The thin ABS side covers of a cart have nothing to hold their front to the steel frame. Design the link between the two, one per side.

Datum: x from the frame's front face forward, y from the mid-plane, heights from the floor. The frame offers a screw hole for M4 at y 70, height 652, driven from behind through 2 mm sheet. The cover's inner face there is about 74 mm in front of the frame at y 12 and 48 mm at y 110, curving between, and moves slightly forward with height. The link may be cemented to the cover. Stay between y 5 and y 125. A shove on the cabinet puts about 60 N on it. Indoor use; 600 a year.

A formed cover can't grow bosses, so the screw needs a piece cemented in behind the skin. I use the covers' own ABS V0, which takes the same solvent cement and expands equally.

It is a flat plate, 10 mm thick, cut to outline from sheet without tooling. One edge is straight and butts on the frame's face. The opposite edge follows the cover with 0.1 mm left for cement at the lower face. I take that outline at the plate's lower face, where the cover is closest, so the plate never pushes the skin out. The edge is cut square and the cover leans away from it, so the gap opens to 1 mm at the upper face at y 12, and to 0.6 mm at y 110. Thin solvent won't bridge that: use cement thickened with dissolved ABS, and fill the wedge. Even if only the lowest 2 mm bonds, where the gap is under 0.3 mm, 60 N on about 200 mm² is 0.3 MPa, which is little for cemented ABS.

It runs from y 12 to y 110, giving nearly 100 mm of glue line, so 60 N is spread thinly. A 5 mm hole, 10 mm deep, enters the straight edge at y 70 for an 8 mm long M4 insert. The 10 mm thickness leaves 2.5 mm of plastic on either side of it.

The model, in CadQuery:

```python
"""Front rib, drawn for the +y side; turned over, it serves the other.

Forward is -x here, and the frame's front face lies at x = -122. The plate's z counts from its lower face, 647 above the floor.
"""

import math
import cadquery as cq

FAR = 600  # longer than any piece is wide


def sin(a):
    return math.sin(math.radians(a))


def cos(a):
    return math.cos(math.radians(a))


def tan(a):
    return math.tan(math.radians(a))


def between(rows, at):
    """The row at a height between the given ones, on curves that never overshoot them."""
    rates = [[(v - u) / (b[0] - a[0]) for u, v in zip(a, b)] for a, b in zip(rows, rows[1:])]
    slopes = [rates[0], *([2 * p * q / (p + q) if p * q > 0 else 0 for p, q in zip(a, b)] for a, b in zip(rates, rates[1:])), rates[-1]]
    k = min(max(sum(r[0] <= at for r in rows) - 1, 0), len(rows) - 2)
    h = rows[k + 1][0] - rows[k][0]
    t = (at - rows[k][0]) / h
    return [(1 + 2 * t) * (1 - t) ** 2 * a + t * (1 - t) ** 2 * h * p + t * t * (3 - 2 * t) * b + t * t * (t - 1) * h * q
            for a, b, p, q in zip(rows[k], rows[k + 1], slopes[k], slopes[k + 1])][1:]


SKIN_ROWS = [  # height, front, rear, half width
    (80, 277, 224, 230), (200, 274, 220, 224), (250, 270, 218, 221), (290, 256, 216, 218), (325, 231, 214, 215),
    (370, 207, 213, 212), (430, 200, 211, 207), (520, 199, 208, 199), (630, 199, 204, 190), (675, 203, 202, 186),
    (710, 224, 201, 183), (740, 262, 200, 180), (770, 288, 199, 178), (810, 295, 198, 175), (900, 297, 195, 168)]
SKIN_FULL = (2.6, 2.8)  # how square the section is at front and rear; 2 would be an ellipse
SKIN_DRAFT, SKIN_CREST = 3, 4  # the halves lean in from a rounded crest at their seam
SKIN_POINTS = 48
SHELL_WALL = 3.5
SHEET = 2
FRAME_X = (-120, 140)
RIB_T = 10
INSERT_D = 5
FRONT_RIB_Y = (12, 110)
FRONT_RIB_SCREW = (70, 652)


def skin_at(z, turn):
    """A point of the cabinet's outer skin; turn counts from the rear, toward the far side."""
    front, rear, half = between(SKIN_ROWS, z)
    a, n = (rear, SKIN_FULL[1]) if cos(turn) > 0 else (front, SKIN_FULL[0])
    r = (abs(cos(turn)) ** n + abs(sin(turn)) ** n) ** (-1 / n)
    y = half * r * sin(turn)
    return cq.Vector((a - tan(SKIN_DRAFT) * (math.hypot(y, SKIN_CREST) - SKIN_CREST)) * r * cos(turn), y, z)


def skin_normal(z, turn):
    return (skin_at(z, turn + 0.5) - skin_at(z, turn - 0.5)).cross(skin_at(z + 4, turn) - skin_at(z - 4, turn)).normalized()


TURNS = [90 + 360 * k / SKIN_POINTS for k in range(SKIN_POINTS)]


def skin_level(z, out):
    """The cabinet's section at one height, grown by out, as a closed smooth curve on z = 0."""
    normals = [skin_normal(z, t) for t in TURNS]
    points = [skin_at(z, t) + cq.Vector(n.x, n.y, 0) * (out / (n.x ** 2 + n.y ** 2)) for t, n in zip(TURNS, normals)]
    return cq.Workplane("XY").spline(
        [(p.x, p.y) for p in points], periodic=True, parameters=list(range(len(points) + 1)), makeWire=True)


y, z = FRONT_RIB_SCREW
front = FRAME_X[0] - SHEET
start = front - RIB_T

box = (
    cq.Workplane("XY")
    .box(front + FAR, FRONT_RIB_Y[1] - FRONT_RIB_Y[0], RIB_T, centered=False)
    .translate((-FAR, FRONT_RIB_Y[0], 0))
)
screw = (
    cq.Workplane("YZ", origin=(start, 0, 0))
    .moveTo(y, RIB_T / 2)
    .circle(INSERT_D / 2)
    .extrude(RIB_T)
)

result = (
    skin_level(z - RIB_T / 2, -SHELL_WALL - 0.1)
    .extrude(RIB_T)
    .intersect(box)
    .cut(screw)
)
```
